Design the shaft of a miniature motor that drives a propeller directly. Heights are from the motor's mounting face, with the propeller upward.

- Two oiled bronze bushes with bores of 1.000 to 1.006 mm span -0.3 to 6.0 mm. The shaft is passed down through them.
- A thrust washer, 2.2 mm across and 0.25 mm thick, lies on the upper bush. The rotor must bear down on it.
- The rotor's cap has a 1.0 mm bore from 6.6 to 8.5 mm. It is pressed on from above and must stop at exactly 6.6 mm.
- The propeller is pushed on above it, up to 13 mm. It grips over its top 2.5 mm with soft ribs on a 0.92 mm circle.
- An E-clip, DIN 6799 size 0.8 and 0.2 mm thick, retains the shaft with its lower face at -1.15 mm. A brass thrust washer, 2.2 mm across and 0.5 mm thick, lies on the clip, 0.15 mm below the lower bush. Nothing may hang below -2.5 mm.

Speed reaches 62,900 rpm, torque 2.8 mN m. Make 16,000 a year.

The shaft needs a hard, smooth journal and something to stop the cap at 6.6 mm. A collar does that, 1.6 mm across and 0.3 mm thick. Its underside also bears on the thrust washer, with 0.05 mm to spare.

Turning the collar means cutting a 1 mm shaft, 15 mm long, out of 1.6 mm bar, which wastes over half of the metal. That is only 0.14 g a shaft, or about 2.2 kg of steel at 16,000 a year, far too little to pay for tools that head a collar in the middle of a wire. So it is turned with its groove on a sliding-head lathe, in stainless steel 420, then hardened and ground.

Below the collar the journal is 0.994 mm, which gives 0.006 to 0.012 mm of play in the bushes. Above it the seat is 1.010 mm, a light press in the cap and a firm grip for the propeller's ribs.

The clip's groove is 0.8 mm across and 0.24 mm wide. The lower end stops at -2 mm. Both ends have 0.1 mm chamfers. On 1 mm, 2.8 mN m gives about 14 MPa in shear.

The part in build123d (millimetres):

```python
"""Shaft. A journal, a collar that the bell cap is pressed down to, and a smooth seat for cap and propeller.

The solid's z = 0 is the shaft's lower end, 2 mm below the motor's mounting face.
"""

from build123d import *

LEAD_IN = 0.1
BUSH_FLANGE_T = 0.3
RING_Z = 2.5
RING_H = 3.2
CAP_FLOOR = 0.9
SHAFT_D, SHAFT_Z, SHAFT_L = 1, -2, 15
JOURNAL_D, SEAT_D = SHAFT_D - 0.006, SHAFT_D + 0.01  # ground: a running fit in the oiled bushes, a press fit in cap and propeller
COLLAR_D, COLLAR_T = 1.6, 0.3
BRASS_T = 0.5
END_PLAY = 0.15
CLIP_T = 0.2
GROOVE_D = 0.8
GROOVE_W = 0.24
CAP_Z = RING_Z + RING_H
COLLAR_Z = CAP_Z + CAP_FLOOR - COLLAR_T
CLIP_Z = -BUSH_FLANGE_T - END_PLAY - BRASS_T - CLIP_T
UP = (Align.CENTER, Align.CENTER, Align.MIN)


def turned(profile):
    """A solid of revolution about z from corners (radius, height)."""
    with BuildPart(mode=Mode.PRIVATE) as body:
        with BuildSketch(Plane.XZ):
            with BuildLine():
                Polyline(*profile, close=True)
            make_face()
        revolve(axis=Axis.Z)
    return body.part


groove = CLIP_Z - SHAFT_Z
with BuildPart() as shaft:
    Cylinder(JOURNAL_D / 2, COLLAR_Z - SHAFT_Z, align=UP)
    with Locations((0, 0, COLLAR_Z - SHAFT_Z)):
        Cylinder(COLLAR_D / 2, COLLAR_T, align=UP)
        Cylinder(SEAT_D / 2, SHAFT_L + SHAFT_Z - COLLAR_Z, align=UP)
    chamfer([shaft.edges().sort_by(Axis.Z)[end] for end in (0, -1)], LEAD_IN)
    add(turned([(GROOVE_D / 2, groove), (SHAFT_D, groove), (SHAFT_D, groove + GROOVE_W), (GROOVE_D / 2, groove + GROOVE_W)]), mode=Mode.SUBTRACT)

result = shaft.part
```
